Front and rear of the weighing chamber of a 0.1 mg balance are closed by fixed transparent panes, two per balance and 6,000 a year. Each stands on the deck between two posts, whose facing grooves are 3.6 mm wide, 164 mm apart at their mouths and 174 mm apart at their bottoms; the top frame lies 220 mm above the deck, and a lip on it reaches 2 mm down on the chamber side. The pane carries no load but its own weight and the hand that wipes it with water or 70% ethanol, and neither draft nor static charge may disturb the sample.

The pane has to stay clear under years of wiping with ethanol, which can craze acrylic. Rubbed acrylic also holds a charge that pulls on a light sample. Soda-lime glass avoids the first and is much less prone to the second. It is scored, broken and ground at the edges, which needs no tooling.

At 3 mm it slides into the 3.6 mm grooves with 0.6 mm to spare. The width is 173 mm, 1 mm less than the distance between the groove bottoms, because cut glass varies. Even pushed fully to one side, the pane keeps 4 mm in the other groove.

The height is 219.2 mm. That leaves 0.8 mm under the frame, so that the frame's screws never clamp the glass, and the lip still covers the top edge by 1.2 mm against drafts. The corners are rounded to 1 mm, since sharp ones chip and cut. There are no holes.

The part in CadQuery (millimetres):

```python
"""Pane."""

import cadquery as cq

DECK = 94
GLASS = 3
POST_TOP = 314
PANE_HALF = 86.5
PANE_PLAY = 0.8

width, height = 2 * PANE_HALF, POST_TOP - DECK - PANE_PLAY

result = (
    cq.Workplane("XY")
    .box(width, height, GLASS, centered=False)
    .edges("|Z")
    .fillet(1)
)
```
